On top of a robot's turret, cables come up through a 76 mm hole on the axis of rotation, as a bundle 37 mm across. We need a post beside the hole that ties the bundle and carries the sockets where the next harness plugs in.

Datum: the axis, and the machined seat on the turret; x points away from the axis, y across.
- Two M4 threads in the seat at x 57, y −8 and 36.
- The tie, 4.8 mm wide, must hold the bundle 192 mm above the seat. The cables below it twist by ±170° and need that free length.
- Two socket blocks, each 32 wide, 30 long and 26 deep, stand side by side facing away from the bundle. Each is held by two M3, 10 mm apart, through an ear 3 mm thick, 6 mm below its base. Its plugs reach 44 mm up from that base.
- Two earth screws M4.

Leads arch over from the tie and come down into the blocks. 400 a year, working in a laser cutting cell, in the open beside the motors' cover.

The head must touch the bundle, 18.5 mm from the axis, but the foot can't stand there, because the hole reaches out to 38. So the strip steps outward: upright at 18.5 mm near the top, sloping back to 36 mm below, with a foot running out to 66. After its bend the foot lies flat from 42 mm on, clear of the hole.

It is one strip of DC01, 3 mm thick, laser cut with three bends and zinc-plated. A welded post would need a fixture for the same shape.

The width of 72 mm holds two 32 mm blocks with 2 mm between them and 3 mm at each edge. The blocks start 102 mm up, so their plugs end at 146, below the slope that begins at 150.

Two slots, 5 x 8.8 mm, leave a 24 mm bridge for the tie, which therefore can't slip off. M3 threads get six turns in the sheet and M4 about four, enough for sockets and earth terminals, so no nuts are needed.

CAD program (build123d, mm):

```python
"""Cable post."""

import math
from functools import cache
from typing import NamedTuple
from build123d import *

PITCH = {3: 0.5, 4: 0.7, 5: 0.8, 6: 1.0, 8: 1.25, 10: 1.5, 12: 1.75}
CLEAR = {3: 3.4, 4: 4.5, 5: 5.5, 6: 6.6, 8: 9, 10: 11, 12: 13.5}
SINK = {3: 6.5, 4: 8, 5: 10, 6: 11, 8: 15, 10: 18, 12: 20}
CAP = {3: (5.5, 2.5), 4: (7, 3), 5: (8.5, 4), 6: (10, 5), 8: (13, 6), 10: (16, 8), 12: (18, 10)}  # ISO 4762 head and key; class 12.9 throughout
POINT = math.tan(math.radians(20))
WAYS = {"+X": (1, 0, 0), "-X": (-1, 0, 0), "+Y": (0, 1, 0), "-Y": (0, -1, 0), "+Z": (0, 0, 1), "-Z": (0, 0, -1)}


def facing(way, x=0, y=0, z=0):
    """The plane through a point that looks that way; its first axis is X, or Y where it looks along X."""
    return Plane((x, y, z), x_dir=(0, 1, 0) if way[1] == "X" else (1, 0, 0), z_dir=WAYS[way])


SIDE = Plane.XZ  # sketches in x and z; heights run along -Y


def polar(r, angle):
    return r * math.cos(math.radians(angle)), r * math.sin(math.radians(angle))


def circle_of(count, diameter, start=0):
    return tuple(polar(diameter / 2, start + 360 * k / count) for k in range(count))


def corners_of(w, h, r=None, x=0, y=0):
    return tuple((x + i * w / 2, y + j * h / 2) + (() if r is None else (r,)) for i, j in ((1, 1), (-1, 1), (-1, -1), (1, -1)))


def rounded_path(corners, inset=0.0):
    """Corners (u, v, radius) as (start, middle, end) of each corner's arc, counter-clockwise, moved in by inset."""
    points = [Vector(c[0], c[1]) for c in corners]
    if sum(a.cross(b).Z for a, b in zip(points, points[1:] + points[:1])) < 0:
        return rounded_path(corners[::-1], inset)
    path = []
    for k, corner in enumerate(corners):
        into, out = (points[k] - points[k - 1]).normalized(), (points[(k + 1) % len(points)] - points[k]).normalized()
        turn = math.atan2(into.cross(out).Z, into.dot(out))
        inward = (Vector(-into.Y, into.X) + Vector(-out.Y, out.X)).normalized()
        at = points[k] + inward * (inset / math.cos(turn / 2))
        r = max(corner[2] - math.copysign(1, turn) * inset, 0.5) if len(corner) > 2 and corner[2] else 0
        reach = r * abs(math.tan(turn / 2))
        path.append((at - into * reach, at + inward * math.copysign(r / math.cos(turn / 2) - r, turn), at + out * reach))
    return path


def outline(corners, inset=0.0):
    path = rounded_path(corners, inset)
    edges = []
    for (a, m, b), (c, _, _) in zip(path, path[1:] + path[:1]):
        edges += [Edge.make_three_point_arc(a, m, b)] if (a - b).length > 1e-6 else []
        edges += [Edge.make_line(b, c)] if (b - c).length > 1e-6 else []
    return Face(Wire(edges))


def prism(corners, start, end, plane=Plane.XY, inset=0.0, mode=Mode.ADD):
    return extrude(plane.offset(start) * outline(corners, inset), end - start, dir=plane.z_dir, mode=mode)


def turned(profile, plane=Plane.XY, mode=Mode.ADD):
    """Revolves a profile of (diameter, height, radius) about the plane's normal."""
    section = Plane(plane.origin, x_dir=plane.x_dir, z_dir=-plane.y_dir) * outline([(d / 2, *rest) for d, *rest in profile])
    return revolve(section, Axis(plane.origin, plane.z_dir), mode=mode)


class Holes(NamedTuple):
    """Like holes that run into a piece from a plane, against its normal."""
    plane: Plane
    spots: tuple
    d: float
    depth: float
    kind: str = "drill"  # or flat, ream, tap
    through: bool = False
    sink: tuple = ()  # diameter and depth of a counterbore; a depth of 0 is a countersink
    pitch: float = 0
    point: float = POINT

    @property
    def core(self):
        """Diameter and full depth of the drilled hole."""
        if self.kind == "tap":
            return round((self.d - self.pitch) * 20) / 20, self.depth + (0 if self.through else 3 * self.pitch)
        return (round((self.d - 0.2) * 20) / 20, self.depth + (0 if self.through else 2)) if self.kind == "ream" else (self.d, self.depth)

    def profile(self):
        core, deep = self.core
        mouth = [(self.d, 0)]
        if self.sink:
            wide, low = self.sink
            mouth = [(wide, 0), (wide, -low), (self.d, -low)] if low else [(wide, 0), (self.d, (self.d - wide) / 2)]
        step = [(core, -self.depth), (core, -deep)] if deep > self.depth else []
        return [(0, 0), *mouth, (self.d, -self.depth), *step, (0, -deep - (0 if self.through or self.kind == "flat" else core / 2 * self.point))]

    def reversed(self):
        """The same through holes, as met from their other end."""
        far = self.plane.offset(-self.depth)
        return self._replace(plane=Plane(far.origin, x_dir=far.x_dir, z_dir=-far.z_dir), spots=tuple((u, -v) for u, v in self.spots), sink=())

    def threads(self):
        ends = lambda u, v, h: [round(c, 3) for c in self.plane.from_local_coords((u, v, h))]
        return [{"male": False, "d": self.d, "pitch": self.pitch, "from": ends(u, v, 0), "to": ends(u, v, -self.depth)} for u, v in self.spots]


def drill(*groups):
    for holes in groups:
        cutter = turned(holes.profile(), mode=Mode.PRIVATE)
        add([holes.plane.location * Pos(u, v) * cutter for u, v in holes.spots], mode=Mode.SUBTRACT)


class Screws(NamedTuple):
    """A set of screws. The face is that of the tapped piece and looks at the heads, which seat grip above it."""
    face: Plane
    spots: tuple
    size: int
    length: float
    grip: float
    standard: str = "ISO4762"

    def tapped(self, through=0):
        pitch = PITCH[self.size]
        return Holes(self.face, self.spots, self.size, through or math.ceil(self.length - self.grip + 2 * pitch), "tap", bool(through), pitch=pitch)

    def passing(self, top=None, bottom=0):
        """The clearance holes in a piece that lies between these heights over the face, sunk down to the heads."""
        top = self.grip if top is None else top
        sink = (2.24 * self.size + 0.2, 0) if self.standard == "ISO10642" and top == self.grip else (SINK[self.size], top - self.grip) if top > self.grip else ()
        return Holes(self.face.offset(top), self.spots, CLEAR[self.size], top - bottom, through=True, sink=sink)

    def fitted(self, frame):
        seat = self.face.offset(self.grip - (0.1 if self.standard == "ISO10642" else 0)).location
        return [frame * seat * Pos(u, v) * make_screw(self.standard, self.size, self.length) for u, v in self.spots]

    @property
    def name(self):
        return f"{self.standard} M{self.size}x{self.length}"


def hexagon(flats):
    return circle_of(6, flats / math.cos(math.radians(30)))


@cache
def make_screw(standard, d, length):
    head, key = CAP[d]
    tip = min(0.12 * d, 0.6)
    shank = [(0, -length), (d - 2 * tip, -length), (d, tip - length)]
    top, key, crown = {"ISO4762": (d, key, [(d, 0), (head, 0), (head, 0.9 * d), (0.9 * head, d)]),
                       "ISO7380": (0.55 * d, 0.6 * d, [(d, 0), (1.9 * d, 0), (1.9 * d, 0.08 * d), (1.5 * d, 0.4 * d, 0.6 * d), (0.8 * d, 0.55 * d)]),
                       "ISO10642": (0, 0.6 * d, [(d, -0.62 * d), (2.24 * d, 0)])}[standard]
    with BuildPart() as part:
        turned([*shank, *crown, (0, top)])
        prism(hexagon(key), top - 0.4 * d, top, mode=Mode.SUBTRACT)
    return part.part


BLOCK = (32, 30, 26)
BLOCK_EAR = (12, 3)
BLOCK_SCREWS = Screws(Plane.XY, corners_of(10, BLOCK_EAR[0])[2:], 3, 8, BLOCK_EAR[1])


def block_screws(place):
    return BLOCK_SCREWS._replace(face=Plane(place))


class Fold(NamedTuple):
    """A strip whose underside follows a path in a plane, with the metal on its left, between two heights."""
    plane: Plane
    path: tuple
    thick: float
    start: float
    end: float

    def legs(self):
        points = [Vector(*p) for p in self.path]
        return [(a, (b - a).normalized(), (b - a).length) for a, b in zip(points, points[1:])]

    def turns(self):
        return [math.atan2(a[1].cross(b[1]).Z, a[1].dot(b[1])) for a, b in zip(self.legs(), self.legs()[1:])]

    def section(self):
        left = [Vector(-way.Y, way.X) for _, way, _ in self.legs()]
        turns, t = [0, *self.turns(), 0], self.thick
        shifts = [(a + b).normalized() * (t / math.cos(turn / 2)) for a, b, turn in zip(left[:1] + left, left + left[-1:], turns)]
        under = [(*p, turn and (2 * t if turn > 0 else t)) for p, turn in zip(self.path, turns)]
        over = [(p[0] + s.X, p[1] + s.Y, turn and (t if turn > 0 else 2 * t)) for p, s, turn in zip(self.path, shifts, turns)]
        return (*under, *over[::-1])


def folded(fold):
    prism(fold.section(), fold.start, fold.end, fold.plane)


BOX_REAR = -232
EARTH_AT, EARTH_WASHER, EARTH_RING = (-28, 131), (8, 4.3, 1.2), (8.5, 4.3, 0.8)
EARTH_SCREW = Screws(facing("+X", BOX_REAR, *EARTH_AT), ((0, 0),), 4, 6, EARTH_WASHER[2] + EARTH_RING[2])
BUNDLE = 18.5
ANCHOR_THICK = 3
ANCHOR_HALF = 12
TIE_WIDE = 4.8
UPPER_TIE = 192
POST_OFF = 36
POST_SPAN = (-22, 50)
POST_TOP, POST_MIDDLE = UPPER_TIE + 16, sum(POST_SPAN) / 2
CABLE_POST = Fold(SIDE, ((BUNDLE, POST_TOP), (BUNDLE, UPPER_TIE - 18), (POST_OFF, UPPER_TIE - 42), (POST_OFF, 0), (66, 0)), ANCHOR_THICK, -POST_SPAN[1], -POST_SPAN[0])
POST_SCREWS = Screws(Plane.XY, corners_of(0, 44, None, 57, POST_MIDDLE)[1:3], 4, 10, ANCHOR_THICK)
POST_FACE, POST_HEAD = (facing("+X", x + ANCHOR_THICK) for x in (POST_OFF, BUNDLE))
POST_SLOTS = tuple(corners_of(5, TIE_WIDE + 4, 0.5, k * (ANCHOR_HALF + 2.5), UPPER_TIE + TIE_WIDE / 2) for k in (1, -1))
POST_BLOCKS = tuple(POST_FACE.location * Pos(POST_MIDDLE + k * (BLOCK[0] / 2 + 1), 102) for k in (-1, 1))
POST_EARTHS = tuple(EARTH_SCREW._replace(face=Plane(face.location * Pos(u, v) * Rot(0, 0, turn))) for face, u, v, turn in ((POST_HEAD, 38, UPPER_TIE, 90), (POST_FACE, POST_MIDDLE, 76, -90)))
POST_TAPS = tuple(screws.tapped(ANCHOR_THICK) for screws in (*POST_EARTHS, *map(block_screws, POST_BLOCKS)))

with BuildPart() as part:
    folded(CABLE_POST)
    for cut in POST_SLOTS:
        prism(cut, -ANCHOR_THICK, 0, POST_HEAD, mode=Mode.SUBTRACT)
    drill(POST_SCREWS.passing(), *POST_TAPS)

result = part.part
```
